A small tachometer generator inside a motor needs a wound core, built up from sheets to a height of 10 mm.

- Seat: a bore of 68 mm, in which the core is bonded. A 2.5 mm spring pin reaches in to 32.4 mm from the axis and fixes the angle of one tooth.
- Rotor: a six-pole ring magnet, 38.5 mm across. It puts about 0.5 T on the core's bore; the iron should stay under about 1.4 T.
- Winding: three phases of three tooth coils. Each coil is 3 mm thick and 6 mm long along its tooth, over a 0.25 mm coat of resin.
- Air round it: up to 115 °C.
- 8,000 sheets a year.

Three coils in each of three phases make nine teeth. The bore is 40 mm, which leaves 0.75 mm to the magnet. A tooth gathers flux over a 14 mm pitch: 14 x 0.5 / 5 = 1.4 T in its 5 mm width, right at the limit asked for.

Between the tips, at 22 mm radius, and the outer ring, at 30 mm, there is 8 mm for the 6 mm coil and its resin. Mouths of 2.5 mm part the tips and let the wire through.

The sheets are 0.5 mm electrical steel, 20 to a core. At 8,000 a year they are laser-cut, because a die would not pay. The outside is 67.8 mm, so 0.1 mm all round is left for glue and the cut's tolerance. A notch 2.7 mm wide and 1.6 mm deep behind one tooth lines up the sheets and takes the pin.

The part in build123d (millimetres):

```python
"""Tachometer lamination."""

from build123d import *

TACHO_PLAY = 0.2  # glue gap round the tachometer's laser-cut core, on the diameter
CLOCK_NOTCH = 2.7
SHEET_T = 0.5
TACHO_SEAT_D = 68
TACHO_BORE = 40
TACHO_TEETH = 9
TACHO_D = TACHO_SEAT_D - TACHO_PLAY
TACHO_YOKE_R, TACHO_TIP_R, TACHO_TOOTH_W, TACHO_MOUTH = 30, 22, 5, 2.5
TACHO_NOTCH = 1.6  # depth of the sheets' notch for the spring pin


def tacho_section(outside, bore, coat=0):
    """Yoke, teeth and tips between two radii, with a coat of that thickness in the slots."""
    with BuildSketch() as section:
        Circle(outside)
        Circle(TACHO_YOKE_R - coat, mode=Mode.SUBTRACT)
        Circle(TACHO_TIP_R + coat)
        with PolarLocations((TACHO_TIP_R + TACHO_YOKE_R) / 2, TACHO_TEETH):
            Rectangle(TACHO_YOKE_R - TACHO_TIP_R + 2, TACHO_TOOTH_W + 2 * coat)
        Circle(bore, mode=Mode.SUBTRACT)
        with PolarLocations(TACHO_TIP_R, TACHO_TEETH, 180 / TACHO_TEETH):
            Rectangle(TACHO_TOOTH_W, TACHO_MOUTH, mode=Mode.SUBTRACT)
    return section.sketch


with BuildPart() as lamination:
    with BuildSketch():
        add(tacho_section(TACHO_D / 2, TACHO_BORE / 2))
        with Locations((TACHO_D / 2, 0)):
            Rectangle(2 * TACHO_NOTCH, CLOCK_NOTCH, mode=Mode.SUBTRACT)  # lines the sheets up, and clocks the core
    extrude(amount=SHEET_T)

result = lamination.part
```
